A prosthetic arm's socket hangs from the wearer's harness on two straps; this is the one that runs from the top of the socket to the chest strap.

At the socket, three M3 screws with 9 mm washers clamp both straps where they cross. The screws stand on a 6 mm radius, 120° apart, one of them 7.5° off this strap's centre line on the chest side, to the left as seen from the socket, looking toward the chest strap. The centre of the screws and the centre line of the chest strap are 178 mm apart. The chest strap is 25 mm webbing. This strap meets it 4.5° off square, leaning to that same left, and the two are sewn together.

Assume this strap may have to carry everything alone: 111 N at the hook and 15 N of arm. It lies over a shirt and gets sweaty and washed. Its edges must not fray. Fifty a year.

I use the same 25 mm webbing as the chest strap, 1.5 mm thick, because it lies flat on the body and sews flat onto its neighbour. It must be polyester, which melts: laser cutting then seals the edges and the holes as it goes, so nothing frays in the wash. Cotton would only char.

The strap runs 12.5 mm past both centres, 203 mm in all. At the chest end that reaches right across the other strap and gives the stitching an overlap 25 mm long. At the socket it leaves cloth all round the screws. The ends are rounded so that no corner lifts or scratches.

The three holes are 3.4 mm, placed for the strap's own angle, so it pulls straight. Two of them lie nearly abreast. There 25 − 6.8 = 18.2 mm of width remain, and 126 N gives 126 / (18.2 × 1.5) = 4.6 MPa. The washers spread the clamping, so the holes do not carry the pull alone.

The model, in build123d:

```python
"""Stay strap. The origin is the centre of the screws, and x runs to the chest strap. The top face lies against the socket, the underside on the chest strap."""

import math
from build123d import *

AXIS_HEIGHT = 38
ARM_LEAN = 12
WEBBING_W = 25
WEBBING_T = 1.5
CHEST_Y = 470
STAY_END = (-70, CHEST_Y)
ANCHOR_R = 6
ANCHOR_SCREWS = 3


def polar(radius, angle, centre=(0, 0)):
    return centre[0] + radius * math.cos(math.radians(angle)), centre[1] + radius * math.sin(math.radians(angle))


def outline(points):
    """A sketch through (x, y) corners; a third number rounds that corner."""
    with BuildSketch() as sketch:
        Polygon(*[p[:2] for p in points], align=None)
        for x, y, radius in (p for p in points if len(p) > 2):
            fillet(sketch.vertices().sort_by_distance((x, y, 0))[0], radius)
    return sketch.sketch


def oblong(x0, x1, half, radius=0):
    return outline([(x, y, radius)[:3 if radius else 2] for x, y in ((x0, -half), (x1, -half), (x1, half), (x0, half))])


ANCHOR = Pos(6, 298, 4 * WEBBING_T - AXIS_HEIGHT) * Rot(180, 0, 0)
ANCHOR_SEATS = [ANCHOR * Pos(*polar(ANCHOR_R, 30 + 360 * k / ANCHOR_SCREWS)) for k in range(ANCHOR_SCREWS)]
RIVET_D = 4


def laid(start, end, layer, rise=0):
    """The place of a strap that lies on so many others, and on rise more at its end."""
    heading, slope = math.atan2(end[1] - start[1], end[0] - start[0]), math.atan2(rise * WEBBING_T, math.dist(start, end))
    return Pos(*start, layer * WEBBING_T) * Rot(0, 0, math.degrees(heading)) * Rot(0, -math.degrees(slope), 0)


def webbing(length, width=WEBBING_W, holes=(), hole_d=RIVET_D + 0.2):
    """A strap with rounded ends that runs along x and reaches half its width past both ends of its length."""
    with BuildPart() as strap:
        with BuildSketch():
            add(oblong(-width / 2, length + width / 2, width / 2, 0.45 * width))
            for hole in holes:
                with Locations(hole):
                    Circle(hole_d / 2, mode=Mode.SUBTRACT)
        extrude(amount=WEBBING_T)
    return strap.part


ARM = Pos(0, 0, AXIS_HEIGHT) * Rot(0, 0, ARM_LEAN)
ANCHOR_AT = tuple((ARM * ANCHOR).position)[:2]
end = STAY_END

holes = [tuple((laid(ANCHOR_AT, end, 0).inverse() * ARM * seat).position)[:2] for seat in ANCHOR_SEATS]

result = webbing(math.dist(ANCHOR_AT, end), holes=holes, hole_d=3.4)
```
